Cables and small gas tubes run along the inside of a dryer's cabinet, and they need tying down at 29 points per machine: 4,350 a year. Design one anchor for all of them.

The panels are flat polypropylene, 6.35 to 19 mm thick. Some are outer walls, and one is the drip tray, where leaks run to a drain, so no panel may be pierced. Bundles measure 3 to 18 mm across and lie on top of the anchor. A cable tie up to 5 mm wide goes under part of the anchor and round the bundle. Each point carries at most 300 mm of bundle, less than 1 N. The anchors are fixed before the cables go in, and the air may be damp with traces of dilute acid.

With 29 in every machine, the anchor has to be cheap and quick to fix, and it may not need a hole. A small polypropylene arch welded to the panel does that. It is a flat outline in 6.35 mm sheet, so the laser cuts it from offcuts of the cabinet's panels, and no further work follows.

- **Opening:** 9 mm wide and 4 mm high, with 2 mm corner radii. A 5 mm tie passes with room to thread it once the arch is on the panel.
- **Feet:** the arch is 20 mm long, which leaves a foot of 5.5 × 6.35 mm on each side of the opening. Together they give 70 mm² on the panel for a load under 1 N.
- **Height:** 8 mm, so 4 mm of material lies over the tie. The bundle rests 8 mm off the panel, which on the drip tray keeps it out of a film of water.

The long side lies along the bundle, so the tie crosses it squarely.

The model, in CadQuery:

```python
"""Wire bridge."""

import cadquery as cq

WALL = 6.35  # 1/4 in polypropylene
BRIDGE, BRIDGE_GAP = (20, 8), (9, 4)  # welded to the panels for cable ties: length and height


def make_wire_bridge():
    gap = (
        cq.Workplane("XY")
        .box(BRIDGE_GAP[0], 2 * BRIDGE_GAP[1], WALL)
        .edges("|Z")
        .fillet(2)
    )
    return (
        cq.Workplane("XY")
        .box(*BRIDGE, WALL, centered=(True, False, True))
        .cut(gap)
    )


result = make_wire_bridge()
```
